- Restores the strength of a drone's upper frame plate where the battery socket cuts through it, and holds that socket.
- The plate is 1.5 mm aluminium. Beside the battery it is a strip 29.5 mm wide, which carries a leg's landing load lengthwise.
- Datum: the middle of the socket; x across the strip, y along it. The cut-out is 15.6 × 31.6 mm, the longer side along y.
- The socket's two M3 screws come from above at y = ±20.5, through its 2.5 mm flange; they are 8 mm long.
- Space is under the plate only, between webs at x = -12.5 and 13. A hexagonal post, 5.5 mm across flats, stands at (7, -26), and a brace begins at y = 25.
- The battery is plugged in several times a day.
- 100 a year.

The cut-out removes 15.6 × 1.5 = 23.4 mm² from the strip's section. A frame round the opening has to give that back in the narrow space between the webs.

At 24 mm wide, it leaves 4.2 mm on each side of the opening. In 3 mm sheet that makes 2 × 4.2 × 3 = 25.2 mm², slightly more than was lost. The material is 7075, laser-cut, anodised and bonded flat under the plate.

The same 3 mm gives the socket's screws an M3 thread one diameter long, which a 1.5 mm plate could not. An 8 mm screw passes flange, plate and doubler, 7 mm in all, so the whole thread is used and no loose nut is needed.

The body is 44 mm long. Only rounded ears, 7 mm wide, run on past the screws to 48 mm, which keeps the doubler clear of the post and the brace.

The part in OpenSCAD (millimetres):

```openscad
// Socket doubler. Bonded under the upper plate round the battery socket's opening, where the left leg's moment passes. It takes the socket's screws.

$fn = 96;

INLET_BODY = [15, 31];
INLET_SCREWS = 41;
INLET_DOUBLER = [24, 44, 3];

eps = 0.01;

module rounded_rectangle(size, r) {
    offset(r = r)
        square([size[0] - 2 * r, size[1] - 2 * r], center = true);
}

module inlet_opening() {
    rounded_rectangle([INLET_BODY[0] + 0.6, INLET_BODY[1] + 0.6], 2);
}

module screw_positions() {
    for (y = [-INLET_SCREWS / 2, INLET_SCREWS / 2])
        translate([0, y]) children();
}

module doubler() {
    difference() {
        linear_extrude(height = INLET_DOUBLER[2])
            union() {
                rounded_rectangle([INLET_DOUBLER[0], INLET_DOUBLER[1]], 3);
                hull() screw_positions() circle(d = 7);
            }
        translate([0, 0, -eps])
            linear_extrude(height = INLET_DOUBLER[2] + 2 * eps) {
                inlet_opening();
                screw_positions() circle(r = 1.5);  // M3
            }
    }
}

doubler();
```
